Blood cells are counted as vacuum draws them through a tiny hole in a ruby disc. We need the small room behind that disc.

It plugs into a level socket on the bath. From a step inside, the bore widens from 11.95 mm to 12.1 mm at the mouth, 6.1 mm out. Inward of the step, a pocket 3.4 mm deep holds two O-rings, 7 x 1.5 mm, with the 10 x 1 mm disc between them. The part squeezes them until it meets the step.

An M16 x 1 union nut pulls it in. The nut's 12.2 mm hole must slip over the part with its hoses on. The nut is white, and surrounds the part from 0.9 to 9.7 mm out from the step. Two hoses, 3 mm bore and 4.5 mm outside, flush the room and carry off bubbles, which must be visible. A 1 mm platinum electrode enters through a rubber sleeve, 2.8 x 4 mm. Current may flow only through the disc.

It meets saline, diluted blood and dilute hypochlorite. 2,000 a year.

Clear acrylic insulates, so the current keeps to the disc's hole. It also shows bubbles, but only where the part stands out of the white nut. The nut hides 8.8 mm of the room's length, up to 9.7 mm out, and the hoses and the electrode's boss cover most of its end. A room 10 mm deep would show only 0.3 mm of its side. This one is 13 mm deep and shows 3.3 mm, at the end where the tails open and bubbles leave; a slanting look through the same wall reaches deeper. The part is injection moulded as a cup, about 7 mm wide and 13 mm deep inside, with walls of about 2 mm and draft from its rim.

Rings and disc stack to 4 mm in a 3.4 mm pocket. The 0.6 mm comes off two 1.5 mm cords, a fifth of squeeze. The nut bears on a rim 14.4 mm across, which passes inside its thread. The rim stands 0.3 mm clear of the socket's mouth, so the step alone sets the squeeze. Behind the rim everything stays within 11.8 mm, and the nut slips over it.

The two hose tails sit one above the other, 5.2 mm apart. The upper one opens within 0.6 mm of the room's top, where bubbles gather. The electrode has a boss beside them, whose 2.6 mm hole squeezes the 2.8 mm sleeve and seals it without glue.

The model, in FreeCAD:

```python
"""Rear chamber. It presses the aperture between its seals, and pulls straight out with its hoses on.

z = 0 lies on the socket's step; +z points out of the socket, and +x is up.
"""

import FreeCAD as App
import Part
from FreeCAD import Vector

CHAMBER_L = 15  # the last 3.3 mm of the room show beyond the white nut
CHAMBER_RIM = (6.4, 7.9)
ELECTRODE_Y = 2.9
ELECTRODE_SEAT = (2.6, 4)


def rod(d, z0, z1, place):
    return Part.makeCylinder(d / 2, z1 - z0, place + Vector(0, 0, z0))


def cone(d0, d1, z0, z1, place):
    return Part.makeCone(d0 / 2, d1 / 2, z1 - z0, place + Vector(0, 0, z0))


def hole(place, d, depth=4):
    return rod(d, -depth, 2, place)


def turned(*profile):
    points = [Vector(x, 0, z) for x, z in profile]
    section = Part.Face(Part.makePolygon(points + points[:1]))
    return section.revolve(Vector(0, 0, 0), Vector(0, 0, 1), 360)


def nipples(body, places, length, under):
    """Tails for a hose of 3 mm bore."""
    body = body.fuse([cone(3.8, 3.45, -0.5, length, p) for p in places])
    return body.cut([cone(1.1, 1.35, -under, length, p) for p in places])


CHAMBER_PORTS = [Vector(x, -1.3, CHAMBER_L) for x in (-2.6, 2.6)]
CHAMBER_BOSS = Vector(0, ELECTRODE_Y, CHAMBER_L + 3.5)

low, high = CHAMBER_RIM
cap = turned((3.7, 0), (5.6, 0), (5.85, 0.4), (5.92, low), (7.2, low), (7.2, high), (5.9, high), (5.85, CHAMBER_L), (0, CHAMBER_L), (0, CHAMBER_L - 2), (3.55, CHAMBER_L - 2))
cap = nipples(cap, CHAMBER_PORTS, 6, 3)
cap = cap.fuse(cone(4.7, 4.6, -3.5, 0, CHAMBER_BOSS))
cap = cap.cut(hole(CHAMBER_BOSS, *ELECTRODE_SEAT))
cap = cap.cut(hole(CHAMBER_BOSS, 1.05, 6))

result = cap.removeSplitter()
Part.show(result)
```
